- Job: hold the driven axle under the circuit board of a 185 g wheeled robot, and its gearmotor above the board. 20 a year, used indoors.
- Datum: axle centre, mid-width; x rearward, y right, z up.
- Board: underside at z 7.3, with 2.2 mm holes at (−13.7, ±6) and (7, 6). A switch takes the fourth corner. A slot through the board spans x −11.4 to 3.5, y 6 to 13.
- Axle: two flanged bearings 2 × 5 × 2.5, flange 6.2 × 0.6, outer faces 17.3 apart with 0.1 end play. Between them the axle is 4 mm thick.
- Motor: shaft at x −4.0, z 13.94, parallel to the axle; mounting face at y 7, body toward −y. Boss 4 × 0.8, two M1.6 threads 9 apart along x.
- Gears run from y 8.95 outward, at 14.5 centres.
- Encoder fork: x −10.6 to −3.8, inner face at y −8.6, hanging 9.8 below the board.
- Floor tray: top at z −6.8, with a screw at (−13.7, 0).
- Loads: 12.6 N on one bearing; 54 mN m motor stall.

The gear centres matter most, so bearings and motor share one piece. It is milled from 6061, and both 5 mm seats and the 4.1 mm motor pilot are reamed in one set-up.

A 4 mm frame lies against the board. A leg 5.2 mm wide reaches down to the tray's screw, and an 8.4 mm lug surrounds the bearings. A window leaves cheeks of 3.5 mm on the right and 2.9 mm on the left, and room for the axle's thick middle.

The motor's tower passes up through the board's slot. It is only 1.6 mm thick, with countersunk holes, so the screws stay clear of the gear 0.35 mm away.

The right bearing's flange lies in a 0.6 mm recess. On the left, the whole side behind the leg steps back 0.6 mm. That seats the other flange and clears the encoder fork by the same amount.

Inner corners of frame, leg, lug and window have a 3.1 mm radius for a 6 mm cutter. The M2 threads are 5.6 mm deep where the metal allows; the rear one goes through the 4 mm frame.

The model, in CadQuery:

```python
"""Rear carrier. The origin lies on the floor, midway between front and rear axles; the brief's datum, the rear axle's centre, is at (40, 0, 11) here. The axes point the same way."""

from math import cos, radians, sin
import cadquery as cq

CLEAR = {1.6: 1.8, 2: 2.2, 2.5: 2.7, 3: 3.2}
LEAD_IN = 0.3  # chamfer on pins and bores
WHEELBASE = 80
REAR_X = WHEELBASE / 2
TYRE_D = 22
AXLE_Z = TYRE_D / 2
BOARD_T = 1.2
CHASSIS_TOP = 19.5
CHASSIS_Z = CHASSIS_TOP - BOARD_T
SHELL_T, TRAY_Z = 1, 3.2
TRAY_TOP = TRAY_Z + SHELL_T
MODULE = 0.5
PINION_TEETH = 29
GEAR_TEETH = 29
CENTRES, MOTOR_ANGLE = MODULE * (PINION_TEETH + GEAR_TEETH) / 2, 16  # the motor lies 0.4 above the chassis board
MOTOR_X, MOTOR_Z = REAR_X - CENTRES * sin(radians(MOTOR_ANGLE)), AXLE_Z + CENTRES * cos(radians(MOTOR_ANGLE))
MOTOR_SCREWS = 9
BEARING_D = 5
BEARING_FLANGE_T = 0.6
FLANGE_RECESS_D = 6.5
CARRIER_HALF, CARRIER_CHEEK, CARRIER_FRAME_T, CARRIER_LUG_W, CARRIER_FILLET = 8.6, 3.5, 4, 8.4, 3.1
CARRIER_SCREW_X, CARRIER_SCREW_Y, CARRIER_END = (26.3, 47), 6, 2.6
CARRIER_SCREWS = [(CARRIER_SCREW_X[0], -CARRIER_SCREW_Y)] + [(x, CARRIER_SCREW_Y) for x in CARRIER_SCREW_X]  # the main switch has the fourth corner
TOWER_T, TOWER_W, TOWER_OVER, TOWER_SINK_D, MOTOR_PILOT = 1.6, 13.8, 4.5, 3.1, 4.1
TAP_DEPTH, TAP_DRILL_DEPTH = 5.6, 6.6
TRAY_SCREW = (CARRIER_SCREW_X[0], 0)

CARRIER_FRONT, CARRIER_REAR = CARRIER_SCREW_X[0] - CARRIER_END, CARRIER_SCREW_X[1] + CARRIER_END
CARRIER_WINDOW = (CARRIER_SCREW_X[0] + CARRIER_END + 0.6, CARRIER_SCREW_X[1] - CARRIER_END)
CARRIER_STEP_X = CARRIER_SCREW_X[0] + CARRIER_END  # behind the leg the left side steps back to its bearing's flange, clear of the encoder fork
FRAME_Z = CHASSIS_Z - CARRIER_FRAME_T
LUG_FRONT, LUG_REAR = REAR_X - CARRIER_LUG_W / 2, REAR_X + CARRIER_LUG_W / 2

# Seen from the side, x and z: frame, leg for the tray, and bearing lug, which backs the tray's tail
body = (
    cq.Workplane("XZ", origin=(0, CARRIER_HALF, 0))
    .polyline([
        (CARRIER_FRONT, TRAY_TOP),
        (CARRIER_STEP_X, TRAY_TOP),
        (CARRIER_STEP_X, FRAME_Z),
        (LUG_FRONT, FRAME_Z),
        (LUG_FRONT, TRAY_TOP),
        (LUG_REAR, TRAY_TOP),
        (LUG_REAR, FRAME_Z),
        (CARRIER_REAR, FRAME_Z),
        (CARRIER_REAR, CHASSIS_Z),
        (CARRIER_FRONT, CHASSIS_Z),
    ])
    .close()
    .extrude(2 * CARRIER_HALF)
)
body = (
    body.edges("|Y")
    .filter(lambda e: abs(e.Center().z - TRAY_TOP) < 0.01 and e.Center().x > LUG_FRONT - 0.1)
    .fillet(CARRIER_FILLET)
)
body = (
    body.edges("|Y")
    .filter(lambda e: abs(e.Center().z - FRAME_Z) < 0.01 and e.Center().x < CARRIER_REAR - 0.1)
    .fillet(CARRIER_FILLET)
)

# the motor's tower
tower = (
    cq.Workplane("XZ", origin=(MOTOR_X, CARRIER_HALF, CHASSIS_Z))
    .rect(TOWER_W, 2 * (MOTOR_Z + TOWER_OVER - CHASSIS_Z))
    .extrude(TOWER_T)
    .intersect(
        cq.Workplane(origin=(MOTOR_X, CARRIER_HALF, CHASSIS_Z))
        .box(2 * TOWER_W, 4 * TOWER_T, 2 * TOWER_W, centered=(True, True, False))
    )
    .edges("|Y and >Z")
    .fillet(CARRIER_FILLET)
)

window = (
    cq.Workplane(origin=(sum(CARRIER_WINDOW) / 2, 0, 0))
    .box(
        CARRIER_WINDOW[1] - CARRIER_WINDOW[0],
        2 * (CARRIER_HALF - CARRIER_CHEEK),
        CHASSIS_Z,
        centered=(True, True, False),
    )
    .edges("|Z")
    .fillet(CARRIER_FILLET)
)

step = cq.Workplane(origin=(CARRIER_STEP_X, -CARRIER_HALF, 0)).box(
    CARRIER_REAR - CARRIER_STEP_X, BEARING_FLANGE_T, CHASSIS_Z, centered=False
)

carrier = body.union(tower).cut(window).cut(step)

carrier = (
    carrier.copyWorkplane(cq.Workplane("ZX", origin=(REAR_X, CARRIER_HALF, AXLE_Z)))
    .pushPoints([(0, 0)])
    .hole(FLANGE_RECESS_D, BEARING_FLANGE_T)
)

# MF52 bearing seats, H7
for plane, y in (("XZ", BEARING_FLANGE_T - CARRIER_HALF), ("ZX", CARRIER_HALF - BEARING_FLANGE_T)):
    carrier = (
        carrier.copyWorkplane(cq.Workplane(plane, origin=(REAR_X, y, AXLE_Z)))
        .pushPoints([(0, 0)])
        .cskHole(BEARING_D, BEARING_D + LEAD_IN, 90, CARRIER_CHEEK + CARRIER_FILLET)
    )

# N20 face: pilot boss and two M1.6
motor_face = cq.Workplane("ZX", origin=(MOTOR_X, CARRIER_HALF, MOTOR_Z))
carrier = carrier.copyWorkplane(motor_face).pushPoints([(0, 0)]).hole(MOTOR_PILOT)
carrier = (
    carrier.copyWorkplane(motor_face)
    .rarray(1, MOTOR_SCREWS, 1, 2)
    .cskHole(CLEAR[1.6], TOWER_SINK_D, 90)
)

for diameter, depth in ((2, TAP_DEPTH), (1.6, TAP_DRILL_DEPTH)):  # M2
    carrier = (
        carrier.copyWorkplane(cq.Workplane("XY", origin=(0, 0, CHASSIS_Z)))
        .pushPoints(CARRIER_SCREWS)
        .hole(diameter, depth)
    )
    carrier = carrier.cut(
        cq.Workplane("XY", origin=(*TRAY_SCREW, TRAY_TOP)).circle(diameter / 2).extrude(depth)
    )

result = carrier
```
